A toothed belt turns the ball screw nut that raises and lowers a robot's tool shaft. This part takes the belt's pull to the nut.

- Belt: 3GT, 3 mm pitch, 9 mm wide. The motor's pulley has 30 teeth and guides the belt with flanges; the nut must turn 1.4 times slower than the motor.
- Nut: body 32.5 mm across, with six M3 threads, 9 mm deep, on a 25 mm circle in its end face. A 16 mm shaft slides through it.
- Around the nut's end, a fixed bore of 42 mm leaves room. From 5.6 mm above the end face a bearing ring fills that room.
- Below: another belt drive's wheel turns partly under the pulley, with its top 12.2 mm below the nut's end face.
- Torque at the nut: 1.5 N·m peak. Speed: up to 4,625 rpm, so it must run true.
- Quantity: 1,500 a year.

The ratio gives 30 × 1.4 = 42 teeth. 6061 bar is sold with this tooth form already cut, so the part is only turned and drilled.

To run true it centres on the nut's body, not on its screws. A skirt 5 mm high fits over the 32.5 mm diameter and stops 0.6 mm short of the bearing ring. The skirt is 36 mm outside, just under the tooth roots at 37 mm, so turning it clears the teeth away completely.

The toothed face is 10 mm wide for the 9 mm belt. It has no flanges, since the motor's pulley guides the belt. At peak the belt pulls 1.5/0.020 = 75 N.

Six M3 screws clamp the pulley to the nut. Their heads are sunk 3.5 mm, so nothing stands out below. The 17 mm bore clears the sliding shaft by 0.5 mm all round.

The model, in CadQuery:

```python
"""Lift pulley, modelled upside down: z = 0 bears on the nut's end face, the skirt points to -z, and the screw heads' side, at z = 10, is the underside in the robot."""

import math
import cadquery as cq

CLEAR = {3: 3.4, 4: 4.5, 5: 5.5, 6: 6.6, 8: 9}  # ISO 273 medium
LEAD_IN = 0.5
NUT_D = 32.5
PULLEY_CIRCLE = 25
LIFT_BELT = dict(width=9, teeth=95, small=30, large=42, z=247.4)
BELT_PITCH = 3
BELT_LAND = 0.38
GROOVE_DEPTH, GROOVE_ROOT_R, GROOVE_TIP_R, GROOVE_FLANK = 1.14, 0.85, 0.25, 10  # 3GT
PULLEY_BORE, PULLEY_SKIRT_D, PULLEY_SKIRT_H, PULLEY_SPOT_D, PULLEY_SUNK = 17, 36, 5, 6, 3.5


def tan(degrees):
    return math.tan(math.radians(degrees))


def polar(radius, angle, centre=(0, 0)):
    return centre[0] + radius * math.cos(math.radians(angle)), centre[1] + radius * math.sin(math.radians(angle))


def pitch_radius(belt, wheel):
    return belt[wheel] * BELT_PITCH / (2 * math.pi)


def tip_radius(belt, wheel):
    return pitch_radius(belt, wheel) - BELT_LAND


def pulley_outline(belt, wheel):
    """The whole rim, with a groove on +x.

    Each pitch of the 3GT form runs: tip radius, flank, root, flank, tip radius, land.
    """
    root = polar(GROOVE_ROOT_R, -GROOVE_FLANK, (0, GROOVE_ROOT_R - GROOVE_DEPTH))
    rise = GROOVE_TIP_R * (math.sin(math.radians(GROOVE_FLANK)) - 1)
    flank = root[0] + (rise - root[1]) * tan(GROOVE_FLANK), rise
    centre = polar(GROOVE_TIP_R, -GROOVE_FLANK, flank)
    tip = polar(GROOVE_TIP_R, 135 - GROOVE_FLANK / 2, centre)
    land = centre[0]

    def place(s, out):
        """The point s along the cords from the first groove's middle, and out from the tips."""
        return polar(tip_radius(belt, wheel) + out, math.degrees(s / pitch_radius(belt, wheel)))

    outline = cq.Workplane("XY").moveTo(*place(-land, 0))
    for k in range(belt[wheel]):
        s = k * BELT_PITCH
        outline = (
            outline
            .threePointArc(place(s - tip[0], tip[1]), place(s - flank[0], flank[1]))
            .lineTo(*place(s - root[0], root[1]))
            .threePointArc(place(s, -GROOVE_DEPTH), place(s + root[0], root[1]))
            .lineTo(*place(s + flank[0], flank[1]))
            .threePointArc(place(s + tip[0], tip[1]), place(s + land, 0))
            .threePointArc(place(s + BELT_PITCH / 2, 0), place(s + BELT_PITCH - land, 0))
        )
    return outline.close()


NUT_SEAT_R = NUT_D / 2 + 0.015
LIFT_FACE = (0, 10)


def make_lift_pulley():
    skirt = (
        cq.Workplane("XY")
        .circle(PULLEY_SKIRT_D / 2)
        .circle(NUT_SEAT_R)
        .extrude(-PULLEY_SKIRT_H)
        .faces("<Z").edges(cq.selectors.RadiusNthSelector(0)).chamfer(LEAD_IN)
        .faces("<Z").edges(cq.selectors.RadiusNthSelector(-1)).chamfer(0.3)
    )
    return (
        pulley_outline(LIFT_BELT, "large")
        .extrude(LIFT_FACE[1])
        .union(skirt)
        .faces(">Z").workplane(origin=(0, 0, 0))
        .cskHole(PULLEY_BORE, PULLEY_BORE + 2 * 0.3, 90)
        .faces(">Z").workplane(origin=(0, 0, 0))
        .polarArray(PULLEY_CIRCLE / 2, 0, 360, 6)
        .cboreHole(CLEAR[3], PULLEY_SPOT_D, PULLEY_SUNK)
    )


result = make_lift_pulley()
```
